Design the fixed part of a drone's outrunner motor, which gives 6 N m and 140 N of thrust, upright or hanging, in light rain. Heights count from its mounting face. That face sits on a lid with a 27.9 mm spigot, 1 mm high, over M4 threads at (±14, ±19). A stator of 64 mm bore and 89 mm outside sits from 9 to 29 mm; its coils reach down to 6 mm and need cooling air, which the rotor draws through. Two 6001 bearings, 28 x 8 mm, stand at 4 to 12 and 18 to 26 mm. The lower is held both ways; the upper floats on a spring 2 mm high. Three phase pins in 5.9 mm bushes pass at radius 39, at 160, 180 and 200 degrees. The rotor's hub turns at 27 mm height, and the air gap is 0.4 mm. We need 480 a year.

With an air gap of 0.4 mm, the stator seat and both bearing seats must run true to each other, so the base is turned from 6061 aluminium. Screw holes and vents are milled afterwards.

A tower 35 mm across and 26 mm high holds the bearings, 1 mm below the rotor's hub. A shoulder at 12 mm and a circlip groove under the lower bearing hold it both ways. Its seat is 27.99 mm, a light press. The upper seat is 28.01 mm, so that ring can slide on the spring, which rests on a second shoulder at 16 mm. The lid's spigot enters the lower seat and centres the motor.

The stator is bonded to a thin ring with 2.5 mm walls and stands on a step at 9 mm. The screw heads fit between ring and tower. The flange is 3 mm thick, with fifteen vents under the coils; the three remaining places in that circle take the phase pins.

The model, in build123d:

```python
"""Motor base. Carries the stator on its hub. In its tower a circlip fixes the lower bearing, and the upper one floats on a wave spring. The flange is vented."""

import math
from build123d import *

CLEAR = {3: 3.4, 4: 4.5, 5: 5.5, 6: 6.6}
LEAD_IN = 0.5
MOTOR_SCREWS = [(x, y) for x in (-14, 14) for y in (-19, 19)]
PHASE_HOLE = 6
BASE_D, BASE_FOOT, BASE_T, VENTS, VENT_R, VENT_SIZE, VENT_CORNER = 92, 1.5, 4.5, 18, 39, (9.5, 7), 2.7
STATOR_BORE = 64
STATOR_Z = 9
STACK = 20
HUB_WALL, TOWER_D, TOWER_H, TOWER_BORE = 2.5, 35, 26, 24
BEARING_D = 28
BEARING_W = 8
BEARING_ZS = (4, TOWER_H - BEARING_W)
FIXED_SEAT, FLOATING_SEAT = BEARING_D - 0.01, BEARING_D + 0.01  # K7 and H7
CLIP_D = 29.4
CLIP_GROOVE = 1.3
BEARING_SPRING = (27.6, 22, 2)                          # outside, bore, fitted height; stronger than the thrust, so a hanging motor keeps its preload
BOND_GAP, HUB_TOP_Z = 0.05, STATOR_Z + STACK - 4
PHASES = [(-VENT_R * math.cos(k * 2 * math.pi / VENTS), VENT_R * math.sin(k * 2 * math.pi / VENTS)) for k in (-1, 0, 1)]
DOWN = (Align.CENTER, Align.CENTER, Align.MAX)


def outline(points, plane=Plane.XY):
    """A sketch through points; a third number rounds that corner."""
    with BuildSketch(plane) as sketch:
        with BuildLine():
            Polyline([p[:2] for p in points], close=True)
        make_face()
        for x, y, radius in (p for p in points if len(p) > 2):
            fillet(sketch.vertices().sort_by_distance((x, y, 0))[0], radius)
    return sketch.sketch


def holes(places, d, depth):
    with Locations(*places):
        Cylinder(d / 2, depth, align=DOWN, mode=Mode.SUBTRACT)


def on(z, spots):
    return [Pos(x, y, z) for x, y in spots]


FIXED_Z, FLOATING_Z = BEARING_ZS[0] + BEARING_W, BEARING_ZS[1] - BEARING_SPRING[2]  # the shoulders in the tower
CLIP_ZS = (BEARING_ZS[0] - CLIP_GROOVE, BEARING_ZS[0])
OPEN_VENTS, FIRST_VENT = VENTS - len(PHASES), 180 + 2 * 360 / VENTS

fixed, floating, bore, hub, top = FIXED_SEAT / 2, FLOATING_SEAT / 2, TOWER_BORE / 2, (STATOR_BORE - BOND_GAP) / 2, HUB_TOP_Z
with BuildPart() as base:
    revolve(outline([(fixed + LEAD_IN, 0), (hub, 0), (hub, BASE_FOOT), (BASE_D / 2, BASE_FOOT), (BASE_D / 2, BASE_T), (hub + 1, BASE_T), (hub + 1, STATOR_Z), (hub, STATOR_Z),
                     (hub, top - LEAD_IN), (hub - LEAD_IN, top), (hub - HUB_WALL, top), (hub - HUB_WALL, BASE_T), (TOWER_D / 2, BASE_T), (TOWER_D / 2, TOWER_H),
                     (floating + LEAD_IN, TOWER_H), (floating, TOWER_H - LEAD_IN), (floating, FLOATING_Z), (bore, FLOATING_Z), (bore, FIXED_Z), (fixed, FIXED_Z), (fixed, LEAD_IN)], Plane.XZ), Axis.Z)
    holes(on(CLIP_ZS[1], [(0, 0)]), CLIP_D, CLIP_GROOVE)
    with BuildSketch():
        with PolarLocations(VENT_R, OPEN_VENTS, FIRST_VENT, 360 * OPEN_VENTS / VENTS):
            RectangleRounded(*VENT_SIZE, VENT_CORNER)
    extrude(amount=BASE_T, mode=Mode.SUBTRACT)
    holes(on(BASE_T, MOTOR_SCREWS), CLEAR[4], BASE_T)
    holes(on(BASE_T, PHASES), PHASE_HOLE, BASE_T)

result = base.part
```
